This piece ties a folding arm to the back of a bench instrument. Datum: the arm's lowest hinge axis, at mid-width; x right, y rear, z up.

The instrument's rear wall is at y −26. It has M3 threaded inserts at x ±28, z 2.5, and a groove at x 0, 8.4 wide and 1.8 deep, from z −7 up to 1.4. The bench is at z −7.5.

The arm's link is 40 wide and 10 thick, on an M3 bolt. Its fingers fill x 6.4 to 11 and 15.5 to 20 on both sides, with a steel friction washer at x 11.4 to 12.2. Washer and right outer finger pinch your leaf between them with 220 N. The link's solid part begins 6 mm from the axis. It swings from 10 degrees forward of upright to flat on its back, and must stop there.

The hinge passes on 0.42 N m in use. A hand may push with 50 N, 102 mm up the link. The instrument shouldn't rock. 20 a year.

A PETG print on its sole suits this shape, with five perimeters and half-dense filling. Three knuckles stand between the link's fingers: 12 mm wide in the middle, 3.7 on the left and 3.3 on the right. The right one is the brake's leaf and touches both washer and finger; the others have 0.4 mm of play. The 3.2 mm bore is drilled through all three after printing, so that they line up.

A flange of 66 x 17 x 6 mm spreads the load to the two screws, and an 8 mm tongue locates the foot in the wall's groove.

Behind the axis a heel runs back to y 23, with its top at z −5. The link, 5 mm thick below its axis, lies down on it and stops level. The sole clears the bench by 0.5 mm, and two seats under the heel take 10 mm rubber feet, which steady the instrument when the arm hangs out behind. The 50 N push at a stop remains to be tested.

CAD program (build123d, mm):

```python
"""Foot."""

from build123d import *

UP = (Align.CENTER, Align.CENTER, Align.MIN)
LEAD_IN = 0.4  # chamfer at bores, pockets and spigots
CASE_D = 180
LIFT = 0.5  # the rubber feet stand this far out of the floor
RUBBER_D = 10
RUBBER_H = 1.5
PORT_Z = 10
ARM_W = 40
ARM_T = 10
FOOT_AXIS = (116, 7.5)  # y and z of the lowest hinge, from the instrument's middle and the bench; the part is drawn from the hinge
ROOT = 6  # from a hinge's axis to the roots of its fingers, which are its stops
KNUCKLES, LEAF_GAP = [(0, 6), (11.4, 15.1)], 0.4  # of this foot, each side of the middle; BRAKE replaces the right outer one
FINGERS = [(KNUCKLES[0][1] + LEAF_GAP, KNUCKLES[1][0] - LEAF_GAP), (KNUCKLES[1][1] + LEAF_GAP, ARM_W / 2)]  # of the arm's link
SHOE_T = 0.8
SHOE_X = KNUCKLES[1][0]
BRAKE = (SHOE_X + SHOE_T, FINGERS[1][0])
HINGE_BORE = 3.2
FOOT_H, FOOT_SOLE, HEEL = 17, 1.4, (7, 23)  # the heel stops the lower link when it lies flat
HEEL_FEET = [(x, 16) for x in (-12, 12)]  # rubber feet under the heel, from the foot's axis
FLANGE_W, FLANGE_T, FOOT_SCREWS, TONGUE = 66, 6, (-28, 28), (8, 1.6, 8)  # screwed on from behind, beside the arm


def make_leaf_room(gaps, way):
    """What a hinge end loses: the slots between its leaves, the bore, and the lead-ins of both. Its tip points to way * z."""
    r, bore = ARM_T / 2, HINGE_BORE / 2
    with BuildPart() as room:
        Cylinder(bore, ARM_W, rotation=(0, 90, 0))
        for x0, x1 in gaps:
            with Locations(((x0 + x1) / 2, 0, 0)):
                Box(x1 - x0, ARM_T + 2, 2 * ROOT)
            with BuildSketch():  # the bolt comes from the right
                Polygon((x0 - LEAD_IN, 0), (x0, 0), (x0, bore + LEAD_IN), (x0 - LEAD_IN, bore), align=None)
            revolve(axis=Axis.X)
            with BuildSketch(Plane.XY.rotated((140 - way * 90, 0, 0))):
                Polygon((x0, r - LEAD_IN), (x1, r - LEAD_IN), (x1 + 1, r + 1 - LEAD_IN), (x0 - 1, r + 1 - LEAD_IN), align=None)
            revolve(axis=Axis.X, revolution_arc=80)
    return room.part


KNUCKLE_SLOTS = [(-ARM_W / 2 - 1, -KNUCKLES[1][1]), (-KNUCKLES[1][0], -KNUCKLES[0][1]), (KNUCKLES[0][1], BRAKE[0]), (BRAKE[1], ARM_W / 2 + 1)]

r, wall, sole = ARM_T / 2, CASE_D / 2 - FOOT_AXIS[0], LIFT - FOOT_AXIS[1]
with BuildPart() as foot:
    with BuildSketch(Plane.YZ):
        Polygon((wall, sole), (r, sole), (r, 0), (0, r), (-ROOT - 2, r), (wall + 10, sole + FOOT_H), (wall, sole + FOOT_H), align=None)
        Circle(r)
    extrude(amount=ARM_W / 2, both=True)
    add(make_leaf_room(KNUCKLE_SLOTS, 1), rotation=(-90, 0, 0), mode=Mode.SUBTRACT)
    with BuildSketch(Plane.YZ):  # sole and heel, clear of the bench like the case's floor
        Polygon((wall, sole), (HEEL[1], sole), (HEEL[1], -r), (HEEL[0], -r), (HEEL[0], sole + FOOT_SOLE), (wall, sole + FOOT_SOLE), align=None)
    extrude(amount=ARM_W / 2, both=True)
    with Locations([(x, y, sole) for x, y in HEEL_FEET]):
        Cylinder(RUBBER_D / 2 + 0.2, RUBBER_H - LIFT, align=UP, mode=Mode.SUBTRACT)
    with Locations((0, wall, sole)):  # flange, and the tongue that locates it in the rear wall
        Box(FLANGE_W, FLANGE_T, FOOT_H, align=(Align.CENTER, Align.MIN, Align.MIN))
        Box(*TONGUE, align=(Align.CENTER, Align.MAX, Align.MIN))
    chamfer(foot.faces().sort_by(Axis.Y)[0].edges().filter_by(Axis.Z), LEAD_IN)
    fillet([e for e in foot.edges().filter_by(Axis.Z) if abs(e.center().Y - wall - FLANGE_T) < 0.01], 1.5)
    with Locations([Location((x, wall + FLANGE_T, PORT_Z - FOOT_AXIS[1]), (-90, 0, 0)) for x in FOOT_SCREWS]):
        Hole(1.7, FLANGE_T)  # for M3

result = foot.part
```
